A flail head rides on a roller behind its rotor, which sets the height of cut. This part is the roller's body. It turns on stub shafts, each held by an 8 mm steel disc inside the body, 539 to 547 mm from the middle. The bearings' inner ends are 562 mm from the middle on each side.

The lowest cut is about 42 mm, and the roller must climb any root that passes under it while the head floats. Ahead and above, the edge of the housing's rear wall comes to 77 mm from the roller's axis.

On a stone the body may take 6 kN at mid-length, shock included. It runs in soil, sap and water. The yearly need is 200.

A roller climbs a root more easily the lower the root lies against its axis. Standard tube of 139.7 mm has a radius of 70 mm, well over the 42 mm of the highest root, and clears the housing's edge by 7 mm.

The length is 1,104 mm. Each end reaches 5 mm past its disc, which leaves a corner inside for the weld, and stays 10 mm short of the bearing.

With a wall of 3 mm the section modulus is about 43,000 mm3. A load of 6 kN midway between discs 1,086 mm apart gives 1.63 kN m, or 38 MPa. Bending is thus no concern; the wall has to resist dents from stones, and S355 helps there. The tube is sawn square and needs no machining, but its ends need a grinder. Tube with so thin a wall is welded, and the bead inside its seam would stop discs that have only 0.4 mm of play, so it is ground flush for 15 mm at each end. The tube's diameter may also be 1% off, or 1.4 mm. The discs are therefore cut 0.4 mm smaller than the least bore measured on the delivered tube, and are then welded in.

CAD program (build123d, mm):

```python
"""Roller tube. Its axis is z, and one end lies at z = 0; the roller's middle is at z = 552."""

import math
from build123d import *

Z = Vector(0, 0, 1)


def eased(corners, radii, closed=True):
    """A wire of straights with an arc of the given radius at each corner."""
    stops, edges = [], []
    for a, b, c, r in zip(corners[-1:] + corners, corners, corners[1:] + corners[:1], radii):
        back, on = (a - b).normalized(), (c - b).normalized()
        half = math.radians(back.get_angle(on)) / 2
        reach = r / math.tan(half) if r else 0
        stops.append((b + back * reach, b + on * reach))
        if r:
            edges.append(Edge.make_three_point_arc(stops[-1][0], b + (back + on).normalized() * (r / math.sin(half) - r), stops[-1][1]))
    edges += [Edge.make_line(p[1], q[0]) for p, q in zip(stops, stops[1:] + stops[:closed]) if (p[1] - q[0]).length > 1e-6]
    return Wire(edges)


def outline(points, radius=0):
    """A face from corners (u, v) or (u, v, radius)."""
    face = Face(eased([Vector(p[:2]) for p in points], [p[2] if len(p) > 2 else radius for p in points]))
    return face if face.normal_at().Z > 0 else -face


def turned(profile, at=(0, 0, 0), way=Z):
    """Revolves corners (diameter, length) about an axis."""
    half = Plane(at, z_dir=way) * (Plane.XZ * outline([(d / 2, *rest) for d, *rest in profile]))
    revolve(half, Axis(at, way))


def round_piece(profile):
    with BuildPart() as piece:
        turned(profile)
    return piece.part


GAUGE_D = 139.7
GAUGE_WALL = 3
GAUGE_HALF = 552
outside = GAUGE_D
bore = GAUGE_D - 2 * GAUGE_WALL
length = 2 * GAUGE_HALF

result = round_piece([(bore, 0), (outside, 0), (outside, length), (bore, length)])
```
